One person slides a 47 kg box across a floor by its front handles. Design the handle; there are two on a box, so 120 a year.

It stands on a sheet panel. Two M3 screws come through from behind, 100 mm apart, each through a 2 mm thick ferrule of 10 mm diameter that lies between the panel and the handle. Beyond the ferrule 5.3 mm of screw is left. Either handle may have to take the whole pull, 140 N, straight out from the panel. Fingers must fit behind it, and it may stand no more than 25 mm off the panel. It is wiped with alcohol in a clean room and touched daily, so no coating that can wear off.

A bent rod is the simplest handle for two screws, and polished 304 stainless needs no coating. The rod is 5 mm thick, which leaves a 1 mm wall round the M3 thread in each end.

With 140 N spread over the 85 mm straight part, and the ends free to turn, the moment is 70 N × 28.75 mm = 2.0 Nm. The rod's 12.3 mm³ then sees 164 MPa, under the 205 MPa yield of annealed 304.

The bends have an inside radius of 5 mm, one rod diameter, which bends without flattening much. Each leg keeps 8.5 mm of straight rod, so the 6 mm deep thread ends before the bend.

On its ferrules the handle stands 20.5 mm off the panel and leaves 15.5 mm for fingers. That is enough for bare fingertips and tight in gloves.

The model, in build123d:

```python
"""Pull handle."""

from build123d import *

PULL_REACH = 18
PULL_ROD = 5
PULL_BEND = 7.5
PULL_SPAN = 100
PULL_TAP = 6
FERRULE_T = 2
PULL_LEG = PULL_REACH - FERRULE_T
ON = (Align.CENTER, Align.CENTER, Align.MIN)

x = PULL_SPAN / 2
with BuildPart() as handle:
    with BuildLine(Plane.XZ) as path:
        FilletPolyline((-x, 0), (-x, PULL_LEG), (x, PULL_LEG), (x, 0), radius=PULL_BEND)
    with BuildSketch(), Locations((-x, 0)):
        Circle(PULL_ROD / 2)
    sweep(path=path.line)
    with GridLocations(PULL_SPAN, 0, 2, 1):
        Cylinder(1.5, PULL_TAP, align=ON, mode=Mode.SUBTRACT)                              # M3

result = handle.part
```
